The lid of a pressure filter needs a seal against the filter's steel shell. The shell's rim is 180 mm outside and 174 mm inside. The aluminium lid has a flat annular seat above it, 181 mm in outside diameter and continuing inward well past the rim. Closed, the seat stands 3.2 mm above the rim.

It seals mineral oil at up to 2.5 bar and 60 °C. The lid comes off at every cartridge change, and the seal must not fall into the filter. Both faces are concentric within 0.5 mm. One per machine: 120 a year.

Mineral oil at 60 °C points to NBR. A 4 mm sheet closes to 3.2 mm, a squeeze of one fifth, which takes up an uneven rim without crushing the rubber.

The steel rim is only 3 mm wide. A ring of that width would be hard to handle and could slip off, so I make it 8 mm wide: 180 mm outside and 164 mm inside. It reaches 5 mm inward past the shell's bore and still covers at least 2.5 mm of the rim's width if the lid sits 0.5 mm off centre.

The extra width also gives a useful bonding area. Glued to the lid, the gasket comes away with it and cannot drop into the oil. At this quantity a laser cuts the ring from sheet without a die.

The model, in OpenSCAD:

```openscad
// Filter gasket.

$fn = 256;

FILTER_D = 180;
FILTER_GASKET_T = 4;

eps = 0.01;

outside = FILTER_D;
bore = FILTER_D - 16;
length = FILTER_GASKET_T;

module tube(outside, bore, z0, z1) {
    translate([0, 0, z0])
        difference() {
            cylinder(d = outside, h = z1 - z0);
            translate([0, 0, -eps])
                cylinder(d = bore, h = z1 - z0 + 2 * eps);
        }
}

tube(outside, bore, 0, length);
```
